A carriage runs on flat steel rails in a paint shop. Its rollers press on a strip along each rail's outer edge, and drips must not land there. Design the cover that goes on each length of rail.

Datum: x outward from the rail's inner edge, z up from its top face.
- Rail: 119 mm wide, 1,234.7 mm long, repeating every 1,235 mm.
- Three tapped M6 holes at x = 9, one at mid-length and one 500 mm each side.
- The rail's own M16 screws stand along x = 45, with heads 24 mm wide and 16 mm high.
- Rollers of 72 mm diameter run on the top face between x = 89 and 120.
- The carriage's end plates pass with an opening from x = 7 to 121, up to z = 112.5. Its upper outer corner is rounded to a radius of 16 mm. Below z = 40 the inner side is free.
- The cover carries no load and must come off with hand tools.
- 2,400 a year.

The cover has to stand beside the rollers and reach over them, yet pass through the carriage's opening. A Z-like section does that: a 26 mm foot on the rail, an upright, and a roof out to x = 116. Laser-cut 2 mm S235 with two bends makes it without tooling, and paint protects it.

The roof's underside rises from z = 80 at the upright to 86 at its edge, at least 12 mm above the rollers. A flat roof would shed its drips over the edge, onto the strip where the rollers press. This one sheds them inward, down the upright, and one degree of error in each bend still leaves it 1.8 degrees of fall. Its edge clears the side of the carriage plates by 5 mm. With its underside at z = 104, the roof would clear the opening's rounded corner by only 1.5 mm. One degree of error in each bend uses that up, and the carriage then strikes the cover.

Steel out to x = 116 shades all but the last 3 mm of the rail, and the rollers press there too. The edge therefore gets a push-on rubber edging, 10 mm high, that reaches x = 120; steel would run too near the plates there. The edging stands 9 mm above the rollers. Its top is at z = 92, and the rounded corner begins at 96.5, so it stays below that corner even if errors in both bends lift it 3 mm. It has 1 mm to the plates and laps the rail's edge by 1 mm, but one degree of error in the lower bend moves it 1.5 mm. The foot's holes are therefore slots, which let the cover shift 2 mm each way. It is set with a square until the edging stands 1 mm beyond the rail's edge, and then screwed down on washers.

The upright's outer face is at x = 26, 7 mm short of the M16 heads, or 5 mm with the slots at their end, and far enough from the holes for a key to reach the three M6 screws. The length is 1,233.7 mm, so neighbouring covers stand 1.3 mm apart and each lifts off alone. Drips can fall through these gaps onto the rollers' strip too, so each is closed with adhesive tape across the roofs and over their edging. The tape is peeled off before a cover is lifted. The model below is the steel alone.

The part in build123d (millimetres):

```python
"""Rail cover. Here z = 0 is the rail's underside; its top face, the brief's datum, is at z = 39."""

import math
from dataclasses import dataclass, replace
from functools import cache
from build123d import *

STOCK = 3  # machining stock on castings
PITCH = {3: 0.5, 4: 0.7, 5: 0.8, 6: 1, 8: 1.25, 10: 1.5, 12: 1.75, 14: 2, 16: 2, 20: 2.5, 24: 3}
CLEARANCE = {3: 3.4, 4: 4.5, 5: 5.5, 6: 6.6, 8: 9, 10: 11, 12: 13.5, 16: 17.5, 20: 22, 24: 25}
HEAD = {3: 5.5, 4: 7, 5: 8.5, 6: 10, 8: 13, 10: 16, 12: 18, 16: 24}
COUNTERBORE = {5: 10, 6: 11, 8: 15, 10: 18, 12: 20, 16: 26}
HEX_KEY = {3: 2.5, 4: 3, 5: 4, 6: 5, 8: 6, 10: 8, 12: 10, 16: 14}
SPANNER = {4: 7, 5: 8, 6: 10, 12: 18, 20: 30, 24: 36}
NUT_HEIGHT = {4: 3.2, 5: 4.7, 6: 5.2, 12: 10.8, 20: 18, 24: 21.5}
WASHER = {6: (6.4, 12), 10: (10.5, 20), 16: (17, 40)}
DRILL_POINT = 0.3  # of the diameter, at 118 degrees
CUT, KEEP = Mode.SUBTRACT, Mode.INTERSECT


def polar(radius, angle):
    return radius * math.cos(math.radians(angle)), radius * math.sin(math.radians(angle))


def ring(d, count, start=0):
    return tuple(polar(d / 2, start + 360 * k / count) for k in range(count))


def grid(xs, ys):
    return tuple((x, y) for x in xs for y in ys)


def row(count, pitch):
    return tuple((k - (count - 1) / 2) * pitch for k in range(count))


def rectangle(x0, x1, y0, y1, radius=0):
    return [(x0, y0, radius), (x1, y0, radius), (x1, y1, radius), (x0, y1, radius)]


def outline(corners):
    """A sketch through corners (x, y) or (x, y, radius)."""
    with BuildSketch() as sketch:
        Polygon(*[corner[:2] for corner in corners], align=None)
        for x, y, *radius in corners:
            if any(radius):
                fillet(sketch.vertices().sort_by_distance((x, y, 0))[0], radius[0])
    return sketch.sketch


def slab(shape, z0, z1, at=Plane.XY, mode=Mode.ADD, taper=0):
    """Extrudes corners or a sketch from z0 to z1 above a plane."""
    sketch = outline(shape) if isinstance(shape, list) else shape
    extrude(at.offset(z0) * sketch, z1 - z0, taper=taper, mode=mode)


def turned(profile, at=Plane.XY, mode=Mode.ADD):
    """Revolves corners (radius, z) about a plane's normal."""
    sketch = Plane(at.origin, x_dir=at.x_dir, z_dir=-at.y_dir) * outline(profile)
    revolve(sketch, Axis(at.origin, at.z_dir), mode=mode)


def disc(d, z0, z1, at=Plane.XY, mode=Mode.ADD, bore=0):
    turned(rectangle(bore / 2, d / 2, z0, z1), at, mode)


class Placed:
    def moved(self, place):
        """The same feature, seen from the piece that its unit is mounted on."""
        return replace(self, at=Plane((place.location if isinstance(place, Plane) else place) * self.at.location))


@dataclass(frozen=True)
class Holes(Placed):
    """Holes into a face, full size to depth: drilled, tapped or reamed; head is a counterbore (d, depth), fine the pitch of a fine thread."""

    at: Plane
    spots: tuple
    d: float
    depth: float
    kind: str = "drill"
    head: tuple = ()
    fine: float = 0

    @property
    def pitch(self):
        return self.fine or PITCH[self.d]

    @property
    def drill(self):
        """Diameter and depth of the drill that comes first."""
        if self.kind == "tap":
            return round(self.d - self.pitch + 0.001, 1), self.depth + 3 * self.pitch
        if self.kind == "ream":
            return self.d - (0.5 if self.d > 13 else 0.2), self.depth + 2
        return self.d, self.depth

    def profile(self):
        core, deep = self.drill
        corners = [(0, STOCK + 1), (self.head[0] / 2, STOCK + 1), (self.head[0] / 2, -self.head[1]), (self.d / 2, -self.head[1])] if self.head else [(0, 1), (self.d / 2, 1)]
        if self.kind != "drill":
            corners += [(self.d / 2, -self.depth), (core / 2, -self.depth)]
        return corners + [(core / 2, -deep), (0, -deep - DRILL_POINT * core)]

    def threads(self):
        ends = [[tuple(self.at.from_local_coords((x, y, z))) for z in (0, -self.depth)] for x, y in self.spots]
        return [{"male": False, "d": self.d, "pitch": self.pitch, "from": a, "to": b} for a, b in ends]


@dataclass(frozen=True)
class Bolts(Placed):
    """Screws across a joint face that looks toward their heads, which bear grip above it, on a washer so thick, and are sunk so deep."""

    at: Plane
    spots: tuple
    d: int
    length: float
    grip: float
    sunk: float = 0
    washer: float = 0

    def clear(self):
        thick = self.grip - self.washer + self.sunk
        return Holes(self.at.offset(thick), self.spots, CLEARANCE[self.d], thick + 1, head=(COUNTERBORE[self.d] + 4 * bool(self.washer), self.sunk) if self.sunk else ())

    def tapped(self, through=0):
        return Holes(self.at, self.spots, self.d, (through or self.length - self.grip) + 2 * PITCH[self.d], "tap")

    def through(self, sheet):
        """Clearance holes in the sheet under the joint face, for nuts behind it."""
        return Holes(self.at, self.spots, CLEARANCE[self.d], sheet + 1)

    def nuts(self, frame, sheet):
        return [frame * self.at.location * Pos(x, y, -sheet - NUT_HEIGHT[self.d]) * make_nut(self.d) for x, y in self.spots]

    def washers(self, *frames):
        return [frame * self.at.location * Pos(x, y, self.grip - self.washer) * make_ring(*WASHER[self.d], self.washer) for frame in frames for x, y in self.spots]

    def screws(self, *frames):
        return [frame * self.at.location * Pos(x, y, self.grip) * make_screw(self.d, self.length) for frame in frames for x, y in self.spots]


def machine(*features):
    """Cuts seats and patterns of holes."""
    for feature in features:
        with BuildPart(mode=Mode.PRIVATE) as tool:
            turned(feature.profile())
        with Locations(*[feature.at.location * Pos(x, y) for x, y in feature.spots]):
            add(tool.part, mode=CUT)


def folded(corners, thickness, z0, z1, at=Plane.XY):
    """Sheet that lies left of a line of corners, bent to an inside radius of one thickness, from z0 to z1."""
    points = [Vector(*corner) for corner in corners]
    lefts = [Vector(0, 0, 1).cross(b - a).normalized() for a, b in zip(points, points[1:])]
    right, left = [], []
    for point, a, b in zip(points, [lefts[0], *lefts], [*lefts, lefts[-1]]):
        turn, far = a.cross(b).Z, point + (a + b) * (thickness / (1 + a.dot(b)))
        radii = (0, 0) if abs(turn) < 1e-6 else (2, 1) if turn > 0 else (1, 2)
        right.append((point.X, point.Y, radii[0] * thickness))
        left.append((far.X, far.Y, radii[1] * thickness))
    slab(right + left[::-1], z0, z1, at)


def hexagon(across):
    return list(ring(across / math.cos(math.pi / 6), 6))


@cache
def make_screw(d, length):
    with BuildPart() as part:
        turned([(0, -length), (d / 2 - 0.6, -length), (d / 2, 0.6 - length), (d / 2, 0), (HEAD[d] / 2, 0), (HEAD[d] / 2, 0.9 * d), (HEAD[d] / 2 - 0.09 * d, d), (0, d)])
        slab(hexagon(HEX_KEY[d]), 0.45 * d, d, mode=CUT)
    return part.part


def hex_head(across, height, bore=0):
    corner = across * 0.58
    slab(hexagon(across), 0, height)
    turned([(bore / 2, 0), (across / 2 - 0.1, 0), (corner, corner / 10), (corner, height - corner / 10), (across / 2 - 0.1, height), (bore / 2, height)], mode=KEEP)


@cache
def make_nut(d):
    with BuildPart() as part:
        hex_head(SPANNER[d], NUT_HEIGHT[d], d)
    return part.part


@cache
def make_ring(bore, d, width):
    """A washer, a bush or a length of tube."""
    with BuildPart() as part:
        disc(d, 0, width, bore=bore)
    return part.part


RAIL_THICK = 39
RAIL_PITCH, RAIL_GAP = 1235, 0.3
RAIL_LENGTH = RAIL_PITCH - RAIL_GAP
GUARD_SHEET = 2
RAIL_COVER = [(0, RAIL_THICK), (26, RAIL_THICK), (26, 119), (116, 125)]  # the roof sheds inward; a rubber edging takes it out to x = 120, and tape closes the gaps between roofs
RAIL_COVER_BOLTS = Bolts(Plane.XY.offset(RAIL_THICK), grid([9], row(3, 500)), 6, 12, GUARD_SHEET + 1.6, washer=1.6)
RAIL_COVER_TRAVEL = 4  # the cover is set in its slots until the edging stands 1 mm beyond the rail's edge


@cache
def make_rail_cover():
    with BuildPart() as part:
        folded(RAIL_COVER, GUARD_SHEET, 0.5 - RAIL_LENGTH / 2, RAIL_LENGTH / 2 - 0.5, Plane.XZ)
        with BuildSketch(RAIL_COVER_BOLTS.at), Locations(*RAIL_COVER_BOLTS.spots):
            SlotCenterToCenter(RAIL_COVER_TRAVEL, CLEARANCE[RAIL_COVER_BOLTS.d])
        extrude(amount=GUARD_SHEET, mode=CUT)
    return part.part


result = make_rail_cover()
```
